At the lower end of each tubular post of a roller table, a carrier is needed for the M20 nut of a screw foot. The post's bore is 67 mm and its wall 1.5 mm; from its lower rim three notches, 7 mm wide and evenly spaced, run up 10 mm. A nut 30 mm across flats is welded to the carrier's upper face and pulls it upward with 2,400 N, a second such nut is tightened against its lower face, and the threaded rod passes through on the post's axis. Coolant may splash it, and 4,000 are needed a year.

The load pushes upward, so the notch ends can act as stops. I make a flat disc, 66.5 mm across, with three tabs that reach into the notches and bear on their ends. The weld then holds the plate in place without being the only path for the load.

The tabs are 6.5 mm wide and end 0.25 mm inside the post's outer face. Each overlaps the wall by about 1.25 mm, so 800 N on 8 mm² gives about 100 MPa, against 235 for S235.

The plate is 5 mm thick, because it bends between the nut and the tabs. A 21 mm hole leaves 0.5 mm round the rod. The outline is laser-cut in one pass and deburred, with 0.25 mm of play at the bore and at each side of a tab. The lower face stays free of paint where the second nut seats.

The model, in FreeCAD:

```python
"""Post plate. Its tabs lie against the ends of the post's notches."""

import FreeCAD as App
import Part
from FreeCAD import Vector

WALL = 1.5  # of the post
POST_D = 70
NOTCHES = 3
NOTCH_W = 7
PLATE_T, PLATE_PLAY, PLATE_HOLE = 5, 0.25, 21  # plate in the post's mouth
NOTCH_ANGLES = [360 / NOTCHES * i - 90 for i in range(NOTCHES)]

tab_w = NOTCH_W - 2 * PLATE_PLAY
tab = Part.makeBox(
    NOTCH_W,
    tab_w,
    PLATE_T,
    Vector(POST_D / 2 - PLATE_PLAY - NOTCH_W, -tab_w / 2, 0),
)
tabs = [tab.rotated(Vector(0, 0, 0), Vector(0, 0, 1), a) for a in NOTCH_ANGLES]

plate = (
    Part.makeCylinder(POST_D / 2 - WALL - PLATE_PLAY, PLATE_T)
    .cut(Part.makeCylinder(PLATE_HOLE / 2, PLATE_T))
    .multiFuse(tabs)
    .removeSplitter()
)

result = plate
Part.show(result)
```
